Needed: the side piece that closes a robot's forked upper arm and carries its cables, 1,500 a year, for dry rooms. Datum is the shoulder axis: x rearward, z up the arm, y outward from the arm's mid-plane. Points are (x, z) in mm.

- Arm body: face at y 45, M5 threads at (−23, 82), (51, 88), (64, 151), (6, 153).
- Shoulder and elbow turn at (0, 0) and (0, 230). Each holds a 50 × 65 × 7 bearing, y 36 to 43. The reducers opposite locate both links sideways.
- Harness passes through both pivots in liners: 43.8 mm body, 54 mm rim, 13 mm grip.
- Cover: rim at y 57, M3 screws at (0, −45), (66.5, 124), (−22.5, 108), (0, 268).
- Cable clips: M4 at (20.5, 59), (30.5, 165), y 57.
- Two 40 mm square motors at (9, 89), (36, 131), with 8 mm terminal blocks (the first toward +x, the second toward −x), come out sideways.
- Arm body's earth screw: M4 at (54, 102), y 45, fitted with its ring terminal from outside once the cheek is on.
- 4 mm setting pins: (−15, −38), (−15, 192).

Load: 250 N on either bearing.

Everything here opens toward one side or the other, so a gravity die casting in A356 needs no core. It is milled from both sides and painted.

Two hollow trunnions carry the bearings. Their seats measure 49.96 mm, so the inner rings can slide and the reducers alone locate the links. A 44 mm bore takes the liner and leaves a 3 mm wall. At 250 N on a 7 mm lever, that ring sees less than 1 MPa, so the harness passage decides its size.

There are no dowels. The trunnions first find their place in the two bearings; the 5.5 mm holes give the M5 screws 0.25 mm of play all round, and only then are they tightened. Dowels would fight the bearings.

The floor is milled to 4.5 mm under the screws. The rim, cover bosses and clip pads all end at y 57 and are faced in one cut. A stepped window follows the outline of both motors with their terminal blocks, so either comes out with the cheek in place. Its corner at (60, 96) reaches beyond them to leave the earth screw free.

The part in CadQuery (millimetres):

```python
"""Arm cheek."""

import math
import cadquery as cq

ARM_LENGTH = 230
DRAFT = 1.5  # degrees, dies and moulds
STOCK = 1.5  # left on cast faces that are machined
FIT = 0.02
PITCH = {2: 0.4, 2.5: 0.45, 3: 0.5, 4: 0.7, 5: 0.8, 6: 1, 8: 1.25}
CLEARANCE = {2.5: 2.9, 3: 3.4, 4: 4.5, 5: 5.5, 6: 6.6, 8: 9}
ORIGIN_PIN = 4  # an axis is at its origin when this pin passes the reamed holes of both links
LINK_FAR = 43
CHEEK_INNER = 45
CHEEK_SEAM = 57
CHEEK_FLOOR = 49.5
B6810_BORE, B6810_WIDTH, B6810_RING = 50, 7, 55
CLIP_REACH = 12.5


def corners(*points):
    """An outline is a counter-clockwise list of circles (u, v, radius; negative where hollow) joined by tangents.
    This gives the circles of a polygon with rounded corners."""
    circles = []
    for before, (u, v, r), after in zip(points[-1:] + points, points, points[1:] + points[:1]):
        a = cq.Vector(v - before[1], before[0] - u).normalized()
        b = cq.Vector(after[1] - v, u - after[0]).normalized()
        r = math.copysign(r, a.cross(b).z)
        centre = cq.Vector(u, v) - (a + b) * (r / (1 + a.dot(b)))
        circles.append((centre.x, centre.y, r))
    return circles


def profile(outline, level, inset=0):
    """The wire of an outline at a level of y, set in by inset."""
    wire = cq.Workplane("XZ", origin=(0, level, 0))
    if len(outline) == 1:
        u, v, r = outline[0]
        return wire.moveTo(u, v).circle(r - inset).val()
    normals = [math.atan2(b[1] - a[1], b[0] - a[0]) - math.acos((a[2] - b[2]) / math.dist(a[:2], b[:2]))
               for a, b in zip(outline, outline[1:] + outline[:1])]
    for i, ((u, v, r), a, b) in enumerate(zip(outline, normals[-1:] + normals, normals)):
        swing = (b - a) % math.tau if r > 0 else -((a - b) % math.tau)
        radius = r - inset
        start, middle, end = [(u + radius * math.cos(a + k * swing), v + radius * math.sin(a + k * swing)) for k in (0, 0.5, 1)]
        wire = wire.lineTo(*start) if i else wire.moveTo(*start)
        wire = wire.threePointArc(middle, end)
    return wire.close().val()


def lean(length):
    """What the draft takes off over a length."""
    return abs(length) * math.tan(math.radians(DRAFT))


def drafted(outline, start, end, inset=0):
    """Feature: an outline drawn along y from start to end with draft."""
    ends = [profile(outline, start, inset), profile(outline, end, inset + lean(end - start))]
    return cq.Workplane(obj=cq.Solid.makeLoft(ends, True))


def holes(spots, d, level, depth):
    """Round holes from a level of y, toward -y where depth is positive."""
    return cq.Workplane("XZ", origin=(0, level, 0)).pushPoints(spots).circle(d / 2).extrude(depth)


def revolved(section):
    """A section of (radius, y) revolved about the y axis."""
    return cq.Workplane("XY").polyline(section).close().revolve(360, (0, 0), (0, 1))


CHEEK_ORIGIN = (-15, -38)  # from the shoulder's and the elbow's axis, with the upper arm upright and the forearm level
CHEEK_SIDE = [(0, 0, 52), (47, 158, 31), (0, ARM_LENGTH, 45), (-48, 160, -30)]
BRIDGE = corners((-34, 76.5, 6), (9, 51.5, 12), (58, 80, 8), (73, 160, 6), (-1, 160, 6))
CHEEK_COVER_SCREWS = [(0, -45), (66.5, 124), (-22.5, 108), (0, 268)]
BRIDGE_SCREWS = [(-23, 82), (51, 88), (64, 151), (6, 153)]
CHEEK_PARTING, TRUNNION_END, TRUNNION_BORE, TRUNNION_LEAD = CHEEK_INNER + 0.5, LINK_FAR - B6810_WIDTH + 0.5, 44, 2
LINER_FLANGE = 54
CHEEK_WINDOW = corners((-12, 67, 4), (42, 67, 4), (42, 96, 3), (60, 96, 4), (57.5, 153, 4), (15, 153, 2), (13, 146.5, 2), (0, 146.5, 4),
                       (-12, 112, 6))  # both motors come out through it
CHEEK_CLIPS = [(8, 59), (18, 165)]  # on pads as high as the seam
CHEEK_CLIP_SCREWS = [(x + CLIP_REACH, z) for x, z in CHEEK_CLIPS]
TRUNNIONS = [(0, 0), (0, ARM_LENGTH)]

# Casting
rim = CHEEK_SEAM + STOCK
cable_room = drafted(CHEEK_SIDE, rim, CHEEK_FLOOR + 1, inset=4).faces("<Y").edges().fillet(2)
cheek = drafted(CHEEK_SIDE, CHEEK_PARTING, rim).cut(cable_room)
for x, z in CHEEK_COVER_SCREWS:
    cheek = cheek.union(drafted([(x, z, 4.8)], CHEEK_FLOOR, rim))
for x, z in CHEEK_CLIPS:
    cheek = cheek.union(drafted([(x, z, 2.5), (x + CLIP_REACH, z, 4.8)], CHEEK_FLOOR, rim))
cheek = cheek.union(drafted(BRIDGE, CHEEK_PARTING, CHEEK_INNER - 1, inset=2.5))
for x, z in TRUNNIONS:
    cheek = cheek.union(drafted([(x, z, B6810_RING / 2 - 0.5)], CHEEK_PARTING, TRUNNION_END - 1))
for level in (CHEEK_PARTING - 6, CHEEK_PARTING + 6):
    cheek = cheek.cut(drafted(CHEEK_WINDOW, level, CHEEK_PARTING))

# Cover face, trunnion ends and joint face
cheek = cheek.cut(cq.Workplane("XZ", origin=(0, CHEEK_SEAM, 0)).rect(800, 800).extrude(-5))
cheek = cheek.cut(cq.Workplane("XZ", origin=(0, TRUNNION_END, 0)).rect(800, 800).extrude(5))
cheek = cheek.cut(cq.Workplane("XZ", origin=(20, CHEEK_INNER, 106)).rect(130, 128).extrude(2))

# Liners with their seats, and bearing seats
r = TRUNNION_BORE / 2
liner = revolved([
    (0, TRUNNION_END - 0.5),
    (r, TRUNNION_END - 0.5),
    (r, CHEEK_FLOOR - TRUNNION_LEAD),
    (r + TRUNNION_LEAD, CHEEK_FLOOR),
    ((LINER_FLANGE + 1) / 2, CHEEK_FLOOR),
    ((LINER_FLANGE + 1) / 2, CHEEK_FLOOR + 2),
    (0, CHEEK_FLOOR + 2),
])
r = B6810_BORE / 2 - FIT  # the rings float: the reducers locate the links
bearing_seat = revolved([
    (r, TRUNNION_END + B6810_WIDTH),
    (r, TRUNNION_END + 0.5),
    (r - 0.5, TRUNNION_END),
    (42, TRUNNION_END),
    (42, TRUNNION_END + B6810_WIDTH),
])
for x, z in TRUNNIONS:
    cheek = cheek.cut(liner.translate((x, 0, z))).cut(bearing_seat.translate((x, 0, z)))

# Screws into the bridge
cheek = cheek.cut(holes(BRIDGE_SCREWS, 11, CHEEK_FLOOR + 3, 3))
cheek = cheek.cut(holes(BRIDGE_SCREWS, CLEARANCE[5], CHEEK_INNER, -6.5))

# Tapped holes of the cover and the clips
for spots, d in ((CHEEK_COVER_SCREWS, 3), (CHEEK_CLIP_SCREWS, 4)):
    cheek = cheek.cut(holes(spots, d, CHEEK_SEAM, 7))
    cheek = cheek.cut(holes(spots, d - PITCH[d], CHEEK_SEAM, 7 + 2 * PITCH[d]))

# Origins, reamed
origins = [(x + CHEEK_ORIGIN[0], z + CHEEK_ORIGIN[1]) for x, z in TRUNNIONS]
cheek = cheek.cut(holes(origins, ORIGIN_PIN, CHEEK_PARTING, -6))
cheek = cheek.cut(holes(origins, ORIGIN_PIN - 0.2, CHEEK_PARTING, -7))

result = cheek
```
